Please design the front end of a servo motor, 3,000 a year. It carries the 35 kg motor on the machine and holds the front bearing. Datum: mounting face z = 0, plus toward the shaft end; y up, angles from x.

- Machine: pilot 114.3 h7, 3.2 high; M12 bolts on a 200 circle at 45° and every 90°; 180 square.
- Frame: meets you at z = -18, with a 162 bore 8 deep, M10 threads at radius 91.5 (60° and every 90°) and a 4 mm dowel at (22, -83.5).
- Bearing: 100 outside, z = -10.5 to -35.5, floating, with a 2.5 mm spring washer ahead of it. Its ring must not creep when warm.
- Shaft 45. One version takes an oil seal, 77 outside, 8 deep, from the front.
- Winding: radii 56.5 to 74, behind z = -24.5.

Loads: 2730 N across the bearing, 87.6 N m. The frame joint must survive immersion.

At this volume a die pays, so I cast it in A380 and machine only fits, faces and holes. The plate is 18 mm thick at the frame joint but cored from behind to a web of 4 to 5 mm, with 25 mm bosses left round the M12 holes.

The bearing load acts about 20 mm behind that web and tries to tilt the hub, so eight ribs tie the hub to the spigot. The hub is 54.4 mm in radius at its end, which clears the winding by about 2 mm. Its seat has an O-ring groove to stop the loose ring from creeping, with about 3 mm of wall left behind it.

The spigot enters the frame by 7 mm and has its own O-ring groove, inside the circle of screws. The M10 heads sink 11 mm, below the mounting face, and leave 7 mm under them. The seal's 77 mm bore is turned in every flange, so both versions share one casting.

The model, in CadQuery:

```python
"""Front flange."""

from math import cos, radians, sin, tan
import cadquery as cq

CLEARANCE = {3: 3.4, 4: 4.5, 5: 5.5, 6: 6.6, 10: 11.0}
DRILL_POINT = 140
LEAD_IN = 0.5
STOCK = 0.5  # on the machined faces of die castings
SEAL_GROOVE_W = 2.5
SEAL_GROOVE_H = 1.6
FLANGE, FLANGE_T, FLANGE_CORNERS, FLANGE_BLEND = 180, 18, 230, 22
PILOT_D, PILOT_H = 114.29, 3.2
MOUNT_R, MOUNT_HOLE, MOUNT_ANGLES = 100, 13.5, (45, 135, 225, 315)
RELIEF_D, RELIEF_H = 156, 0.8
SEAL_BORE, SEAL_BORE_H = 77, 8  # stays empty on this version
PILOT_GROOVE_R, PILOT_GROOVE_W, PILOT_GROOVE_H = 54, 2.4, 2.2
POCKETS, POCKET_R0, POCKET_R1, POCKET_H, POCKET_RIB = 10, 41.5, 50, 6, 3
SHAFT_HOLE = 45.6
FLANGE_WEB, FLANGE_RIBS, FLANGE_RIB_W = 5, 8, 3.5
FRONT_HUB_R, FRONT_HUB_END, FRONT_BORE_FLOOR = 54.4, -33.5, -8
CREEP_RING_Z = -19  # an O-ring in the seat keeps the floating bearing from creeping when the warm flange has grown
FLANGE_RIM, MOUNT_BOSS_D, TIE_BOSS_D, DOWEL_BOSS_D, CORING_R = 3.2, 25, 23, 6.2, 1.1
TIE_R = 91.5
TIE_ANGLES = (60, 150, 240, 330)
TIE_SINK_D = 17.5
TIE_SINK_H = 11
DOWEL_D = 4
DOWEL_IN = 6
DOWEL_AT = (22, -83.5)
REGISTER_D = 162
SPIGOT_H = 7
SPIGOT_BORE = 155
SPIGOT_LAND = 2.2
REGISTER_PLAY = 0.09
FRONT_BEARING = (45, 100, 25, 17.5)


def polar(r, angle):
    return r * cos(radians(angle)), r * sin(radians(angle))


def ring_of(r, angles):
    return [polar(r, a) for a in angles]


def slope(height, angle):
    return abs(height) * tan(radians(angle))


def turned(*points):
    """A half section revolved about Z: points (r, z), or (r, z, radius) at a rounded corner."""
    half = cq.Sketch().polygon([p[:2] for p in (*points, points[0])])
    for r, z, radius in (p for p in points if len(p) == 3):
        half = half.vertices(cq.selectors.NearestToPointSelector((r, z, 0))).fillet(radius).reset()
    return cq.Workplane("XZ").placeSketch(half).revolve(360, (0, 0, 0), (0, 1, 0))


def blind_hole(d, depth):
    """A drilled hole with its point, from z = 0 downward."""
    return turned((0, 1), (d / 2, 1), (d / 2, -depth), (0, -depth - d / 2 / tan(radians(DRILL_POINT / 2))))


def cored_holes(points, z, r0, r1, height):
    """Drafted holes, from z upward."""
    cone = cq.Solid.makeCone(r0, r1, height)
    return cq.Workplane("XY", origin=(0, 0, z)).pushPoints(points).eachpoint(lambda loc: cone.moved(loc), True)


def spigot_section(way):
    """The finished outside of a spigot that enters the frame, from its joint face outward (way is 1 or -1)."""
    r, groove = (REGISTER_D - REGISTER_PLAY) / 2, REGISTER_D / 2 - SEAL_GROOVE_H
    a, b = SPIGOT_LAND, SPIGOT_LAND + SEAL_GROOVE_W
    return [(x, way * z) for x, z in ((r, 0), (r, a), (groove, a), (groove, b), (r, b), (r, SPIGOT_H - LEAD_IN), (r - LEAD_IN, SPIGOT_H))]


def bearing_bore(bearing):
    return bearing[1] + 0.016  # H7


def flange_outline():
    return (
        cq.Sketch()
        .rect(FLANGE, FLANGE)
        .circle(FLANGE_CORNERS / 2, mode="i")
        .vertices()
        .fillet(FLANGE_BLEND)
        .reset()
    )


def flange_pocket():
    """One of the pockets round the shaft, as it opens in the pilot's face."""
    apex = POCKET_RIB / 2 / sin(radians(180 / POCKETS))
    x, y = polar(2 * POCKET_R1, 180 / POCKETS)
    return (
        cq.Sketch()
        .circle(POCKET_R1)
        .circle(POCKET_R0, mode="s")
        .polygon([(apex, 0), (apex + x, -y), (apex + x, y), (apex, 0)], mode="i")
        .clean()
        .vertices()
        .fillet(2)
        .reset()
    )


def flange_coring():
    """The pockets in the plate's back, between rim, spigot and bosses."""
    inside_rim = flange_outline().faces().vals()[0].outerWire().offset2D(-FLANGE_RIM)[0]
    rib_l = 2 * (MOUNT_R + MOUNT_BOSS_D)
    coring = (
        cq.Sketch()
        .face(inside_rim)
        .circle(REGISTER_D / 2 + 1, mode="s")
        .push(ring_of(TIE_R, TIE_ANGLES))
        .circle(TIE_BOSS_D / 2, mode="s")
        .reset()
        .push(ring_of(MOUNT_R, MOUNT_ANGLES))
        .circle(MOUNT_BOSS_D / 2, mode="s")
        .reset()
        .rect(rib_l, FLANGE_RIB_W, MOUNT_ANGLES[0], mode="s")
        .rect(rib_l, FLANGE_RIB_W, MOUNT_ANGLES[1], mode="s")
        .push([DOWEL_AT])
        .rect(DOWEL_BOSS_D, 3 * DOWEL_BOSS_D, mode="s")
        .reset()
        .clean()
    )
    rounded = cq.Sketch()
    for face in coring.faces().vals():
        rounded = rounded.face(face.outerWire().offset2D(-CORING_R)[0].offset2D(CORING_R)[0])
    return rounded


def front_flange_casting():
    """As it leaves the die, which parts at the plate's back."""
    back, top, rim = -FLANGE_T - STOCK, PILOT_H + STOCK, -FLANGE_T - SPIGOT_H - STOCK
    spigot_r, seat_r, seal_r = REGISTER_D / 2 + STOCK, FRONT_BEARING[1] / 2 - 0.3, SEAL_BORE / 2 - 0.3
    hub_r = FRONT_HUB_R + slope(FRONT_HUB_END - rim, 1.5)
    flange = (
        cq.Workplane("XY", origin=(0, 0, back))
        .placeSketch(flange_outline())
        .extrude(FLANGE_T + 2 * STOCK, taper=1.2)
        .cut(turned((0, -RELIEF_H), (RELIEF_D / 2 - 0.5, -RELIEF_H), (RELIEF_D / 2, 0), (RELIEF_D / 2 + 0.3, STOCK), (0, STOCK)))
        .union(turned((0, -RELIEF_H), (PILOT_D / 2 + 0.7, -RELIEF_H), (PILOT_D / 2 + 0.4, top), (0, top)))
        .union(turned((0, back), (spigot_r + 0.3, back), (spigot_r, rim), (0, rim)))
        .union(turned((0, rim), (hub_r, rim), (FRONT_HUB_R, FRONT_HUB_END - STOCK), (0, FRONT_HUB_END - STOCK)))
    )
    # The hollow between hub and spigot, and its ribs
    flange = flange.cut(turned((hub_r, rim), (SPIGOT_BORE / 2, rim), (SPIGOT_BORE / 2 - 0.8, -FLANGE_WEB, 2), (FRONT_HUB_R + 1.2, -FLANGE_WEB, 2)))
    rib_l, rib_w, rib_h = SPIGOT_BORE / 2 - FRONT_HUB_R + 2, FLANGE_RIB_W + 1, FLANGE_T - FLANGE_WEB
    draft = slope(rib_h, 3)
    rib = (
        cq.Workplane("XY", origin=((FRONT_HUB_R + SPIGOT_BORE / 2) / 2, 0, -FLANGE_WEB + 1))
        .rect(rib_l, rib_w)
        .workplane(offset=-rib_h)
        .rect(rib_l - 2 * draft, rib_w - 2 * draft)
        .loft()
    )
    for k in range(FLANGE_RIBS):
        flange = flange.union(rib.rotate((0, 0, 0), (0, 0, 1), (k + 0.5) * 360 / FLANGE_RIBS))
    # Oil seal's bore, shaft hole and bearing seat, cored
    seal_floor, bore_floor = PILOT_H - SEAL_BORE_H + STOCK, FRONT_BORE_FLOOR - STOCK
    flange = flange.cut(turned((0, top), (seal_r, top), (seal_r - 0.5, seal_floor, 1), (SHAFT_HOLE / 2 - 0.7, seal_floor), (SHAFT_HOLE / 2 - 0.3, bore_floor), (seat_r - 0.7, bore_floor, 1),
                               (seat_r, FRONT_HUB_END - STOCK), (0, FRONT_HUB_END - STOCK)))
    # Groove and pockets in the pilot's face
    r, w = PILOT_GROOVE_R, PILOT_GROOVE_W / 2
    flange = flange.cut(turned((r - w, top), (r + w, top), (r + w - 0.4, PILOT_H - PILOT_GROOVE_H), (r - w + 0.4, PILOT_H - PILOT_GROOVE_H)))
    pocket = cq.Workplane("XY", origin=(0, 0, top)).placeSketch(flange_pocket()).extrude(-POCKET_H - STOCK, taper=5)
    for k in range(POCKETS):
        flange = flange.cut(pocket.rotate((0, 0, 0), (0, 0, 1), (k + 0.5) * 360 / POCKETS))
    # Cored pockets and holes in the corners
    coring = cq.Workplane("XY", origin=(0, 0, back)).placeSketch(flange_coring()).extrude(-FLANGE_WEB - back, taper=2.7)
    mounts, ties = ring_of(MOUNT_R, MOUNT_ANGLES), ring_of(TIE_R, TIE_ANGLES)
    return (
        flange.cut(coring)
        .cut(cored_holes(mounts, back, MOUNT_HOLE / 2 - 0.8, MOUNT_HOLE / 2 - 0.25, STOCK - back))
        .cut(cored_holes(ties, STOCK - TIE_SINK_H, TIE_SINK_D / 2 - 0.9, TIE_SINK_D / 2 - 0.3, TIE_SINK_H))
        .cut(cored_holes(ties, back, CLEARANCE[10] / 2 - 0.8, CLEARANCE[10] / 2 - 0.3, FLANGE_T - TIE_SINK_H + 2 * STOCK))
    )


FLANGE_FACE = [(PILOT_D / 2 - LEAD_IN, PILOT_H), (PILOT_D / 2, PILOT_H - LEAD_IN), (PILOT_D / 2, -RELIEF_H), (PILOT_D / 2 + 1, -RELIEF_H), (PILOT_D / 2 + 1, 0), (FLANGE_CORNERS / 2 + 1, 0)]
FLANGE_SEAL_BORE = [(SEAL_BORE / 2 + LEAD_IN, PILOT_H), (SEAL_BORE / 2, PILOT_H - LEAD_IN), (SEAL_BORE / 2, PILOT_H - SEAL_BORE_H), (SHAFT_HOLE / 2, PILOT_H - SEAL_BORE_H)]
FLANGE_BEARING_BORE = [(bearing_bore(FRONT_BEARING) / 2 + 1, FRONT_HUB_END), (bearing_bore(FRONT_BEARING) / 2, FRONT_HUB_END + 1), (bearing_bore(FRONT_BEARING) / 2, FRONT_BORE_FLOOR), (SHAFT_HOLE / 2, FRONT_BORE_FLOOR)]
CREEP_GROOVE_D, CREEP_GROOVE_Z = FRONT_BEARING[1] + 2 * SEAL_GROOVE_H, (CREEP_RING_Z - SEAL_GROOVE_W / 2, CREEP_RING_Z + SEAL_GROOVE_W / 2)
FLANGE_BACK = [(FLANGE_CORNERS / 2 + 1, -FLANGE_T), *[(r, z - FLANGE_T) for r, z in spigot_section(-1)], (SPIGOT_BORE / 2 - 2, -FLANGE_T - SPIGOT_H)]

machined = turned(*FLANGE_FACE[::-1], *FLANGE_SEAL_BORE, *FLANGE_BEARING_BORE[::-1], (FRONT_HUB_R + 2, FRONT_HUB_END), *FLANGE_BACK[::-1])
creep_groove = turned(
    (FRONT_BEARING[1] / 2, CREEP_GROOVE_Z[0]),
    (CREEP_GROOVE_D / 2, CREEP_GROOVE_Z[0]),
    (CREEP_GROOVE_D / 2, CREEP_GROOVE_Z[1]),
    (FRONT_BEARING[1] / 2, CREEP_GROOVE_Z[1]),
)
dowel_hole = blind_hole(DOWEL_D + 0.1, DOWEL_IN).rotate((0, 0, 0), (1, 0, 0), 180).translate((*DOWEL_AT, -FLANGE_T))

flange = (
    front_flange_casting()
    .intersect(machined)
    .cut(creep_groove)
    .copyWorkplane(cq.Workplane("XY"))
    .pushPoints(ring_of(MOUNT_R, MOUNT_ANGLES))
    .hole(MOUNT_HOLE)
    .pushPoints(ring_of(TIE_R, TIE_ANGLES))
    .cboreHole(CLEARANCE[10], TIE_SINK_D, TIE_SINK_H)
    .cut(dowel_hole)
)

result = flange
```
